Operators watch moving tools through the long sides of a guard, and nothing may fly out or be reached there. The window stands on a flat deck between two aluminium posts whose facing sides are 860 mm apart, under a rail whose underside is 160 mm above the deck. Posts and rail have slots 6.3 mm wide and 7.5 mm deep facing the window. On top of each post sits a solid-faced 30 mm cube, flush with the post and without a slot. The hall runs from 10 to 35 °C, and assembly is at about 20 °C. We need 80 a year.

The window must be clear and survive a blow, so it is polycarbonate, 6 mm thick to fit the 6.3 mm slots. It needs no screws: it drops into the post slots and the rail closes over it.

It is 874 mm wide, 7 mm into each post. That leaves 0.5 mm at either side. Polycarbonate grows more than the aluminium round it, by about 0.000042 × 874 × 15 = 0.55 mm at 35 °C, which the 1 mm of total play takes.

The cubes have no slot, so the upper corners are cut away. The side edges stop at 159.5 mm, and only a tongue 852 mm wide rises to 167 mm into the rail. It passes the cubes with 4 mm to spare. The inner corners have a 3.5 mm radius, which a router cutter leaves by itself and which avoids a sharp notch. Routing from sheet needs no tool of its own.

The part in build123d (millimetres):

```python
"""Long pane."""

import math
from functools import cache
from build123d import *

GUARD_X = (-525, 395)
GUARD_H = 190
PROFILE = 30
PANE = 6
PANE_IN = 7
LONG_RAIL = GUARD_X[1] - GUARD_X[0] - 2 * PROFILE
GUARD_POST = GUARD_H - PROFILE


def span(size):
    """From and to; a single size lies evenly about 0."""
    return sorted(size) if isinstance(size, (tuple, list)) else [-size / 2, size / 2]


def figure(outline):
    """A sketch through the corners (u, v), or (u, v, radius)."""
    with BuildSketch() as sketch:
        Polygon(*[corner[:2] for corner in outline], align=None)
        rounded = [corner for corner in outline if corner[2:] and corner[2]]
        for radius in sorted({corner[2] for corner in rounded}):
            fillet([v for v in sketch.vertices() if any(c[2] == radius and math.dist(c[:2], (v.X, v.Y)) < 1e-6 for c in rounded)], radius)
    return sketch.sketch


def plate(axis, between, outline, mode=Mode.ADD):
    """Extrudes an outline along X (corners y, z), Y (x, z), Z (x, y) or square to a plane."""
    low, high = span(between)
    plane = axis.offset(low) if isinstance(axis, Plane) else {"X": Plane.YZ.offset(low), "Y": Plane.XZ.offset(-high), "Z": Plane.XY.offset(low)}[axis]
    extrude(plane * figure(outline), amount=high - low, dir=plane.z_dir, mode=mode)


def pane(clear_width):
    """Stands in the slots of two posts and a rail; its corners clear the cubes.
    Drawn lying flat: y is the height above the deck, x runs from midway between the posts, z through the thickness."""
    half, top = clear_width / 2, GUARD_POST - 0.5
    right = [(half + PANE_IN, 0), (half + PANE_IN, top), (half - 4, top, 3.5), (half - 4, GUARD_POST + PANE_IN)]
    plate("Z", PANE, right + [(-c[0], *c[1:]) for c in right[::-1]])


@cache
def make_long_pane():
    with BuildPart() as sheet:
        pane(LONG_RAIL)
    return sheet.part


result = make_long_pane()
```
